- Middle piece of a gas line adapter: carries gas from a neck into a tube held by two ferrules and a nut. 5,000 a year.
- Datum: the neck's end plane, positive towards the tube.
- Neck: 316L, 8.0 mm outside, 4.6 mm bore, ending at 0. The joint is permanent and leaktight.
- A loose nut slides along the neck and must stop at 6.3. Its hole is 8.6 mm, opening to 9.6 at the end.
- Tube: 6.35 mm within 0.13, stopping at 14.5.
- Front ferrule: nose 6.9 mm across, 15 degree taper to the axis. The nose rests at 20.5 and is driven about 0.6 further in to seal.
- Tube nut: 7/16-20 UNF, crests 10.0 mm, mouth at 17.0 finger tight, advancing up to 2.2. At least three threads engaged at the start.
- 702 bar inside; a 1/2 inch spanner holds it.
- Corrosion resistance of 316, unplated.

The neck is 316L and the joint must be permanent, so I weld like to like: a square 8.0 mm stub with a 4.6 mm bore. The bar is strain hardened, which matters at the thread, well away from the weld's heat.

It is turned from sawn hexagon bar. The 12.7 mm hexagon begins at 6.3 mm and stops the sliding nut; the 0.6 mm fillet there fits inside the nut's widened hole.

The tube socket is 6.5 mm, enough for tube at 6.48, with its shoulder at 14.5 mm. The seat is a 20 degree cone, 5 degrees steeper than the ferrule, so the nose touches first. Its mouth is rounded to R0.2. Socket, cone and thread are cut in one chucking to run true.

The end at 22.4 mm gives 3.4 full threads at finger tight. A 9.4 mm band lets the thread run out below the nut's 10.0 mm crests, and the hexagon stays 2.5 mm clear of the nut at full advance.

CAD program (build123d, mm):

```python
"""Body."""

from math import cos, radians, tan
from build123d import *

TUBE_D = 6.35  # 1/4 inch tube, ASTM A269, within 0.13
TUBE_ENTRY = 15.2  # from the back of the tube nut to the stop
LENGTH = 44.2  # from the far end of the neck's piece to the back of the tube nut, finger tight
BORE = 4.6
NECK_D = 8.0  # its annealed weld yields through at 1.9 times the rated pressure, and bursts at 4 times
EDGE = 0.2  # edge break
GLAND_L = 14.5  # the neck's piece, from its far end to this part's end at 0
STUB_L, NECK_FILLET = 6.3, 0.6
BODY_AF, BODY_HEX_L, BODY_FACE_D, BODY_BEVEL = 12.7, 6.0, 12.4, 15
NOSE_L = 10.1
TUBE_THREAD = 11.11
BAND_D, BAND_L, BAND_FILLET = 9.4, 2.2, 0.4  # plain band in which the thread runs out
SOCKET_D = TUBE_D + 0.15  # takes the 1/4 inch tube
CONE_D, CONE_ANGLE, CONE_MOUTH_R = 8.3, 20, 0.2  # seat of the front ferrule
HEX_END = STUB_L + BODY_HEX_L
BODY_L = HEX_END + NOSE_L
THREAD_CHAMFER = (TUBE_THREAD - BAND_D) / 2
THREAD_FROM = HEX_END + BAND_L + THREAD_CHAMFER
TUBE_STOP = LENGTH - TUBE_ENTRY - GLAND_L
CONE_FROM = BODY_L - (CONE_D - SOCKET_D) / 2 / tan(radians(CONE_ANGLE))


def across_corners(af):
    return af / cos(radians(30))


def rise(d0, d1, angle):
    """The length of a cone between two diameters, at an angle from the end face."""
    return (d1 - d0) / 2 * tan(radians(angle))


def profile(*outline):
    """The half section between the axis and an outline of (diameter, z)."""
    with BuildSketch(Plane.XZ) as half:
        with BuildLine():
            Polyline((0, outline[0][1]), *[(d / 2, z) for d, z in outline], (0, outline[-1][1]), close=True)
        make_face()
    return half.sketch


def hexagon(af, start, end, face_d, bevel):
    """A length of hexagon bar whose corners are turned off at both ends."""
    corners = across_corners(af)
    drop = rise(face_d, corners, bevel)
    with BuildPart() as bar:
        with BuildSketch(Plane.XY.offset(start)):
            RegularPolygon(corners / 2, 6)
        extrude(amount=end - start)
        revolve(profile((face_d, start), (2 * corners - face_d, start + 2 * drop),
                        (2 * corners - face_d, end - 2 * drop), (face_d, end)), Axis.Z, mode=Mode.INTERSECT)
    return bar.part


def rim(piece, d, z):
    """The circular edge of a diameter at a height."""
    circles = piece.edges().filter_by(GeomType.CIRCLE)
    return [e for e in circles if abs(e.radius - d / 2) + abs(e.arc_center.Z - z) < 0.001]


with BuildPart() as body:
    add(hexagon(BODY_AF, STUB_L, HEX_END, BODY_FACE_D, BODY_BEVEL))
    with BuildSketch():
        Circle(NECK_D / 2)
    extrude(amount=STUB_L)
    revolve(profile((BAND_D, HEX_END), (BAND_D, HEX_END + BAND_L),
                    (TUBE_THREAD, THREAD_FROM), (TUBE_THREAD, BODY_L)), Axis.Z)
    chamfer(rim(body, TUBE_THREAD, BODY_L), THREAD_CHAMFER)
    fillet(rim(body, NECK_D, STUB_L), NECK_FILLET)
    fillet(rim(body, BAND_D, HEX_END), BAND_FILLET)
    revolve(profile((BORE, 0), (BORE, TUBE_STOP), (SOCKET_D, TUBE_STOP),
                    (SOCKET_D, CONE_FROM), (CONE_D, BODY_L)), Axis.Z, mode=Mode.SUBTRACT)
    fillet(rim(body, CONE_D, BODY_L), CONE_MOUTH_R)
    chamfer(rim(body, BORE, TUBE_STOP), EDGE)  # no burr under the tube's end

result = body.part
```
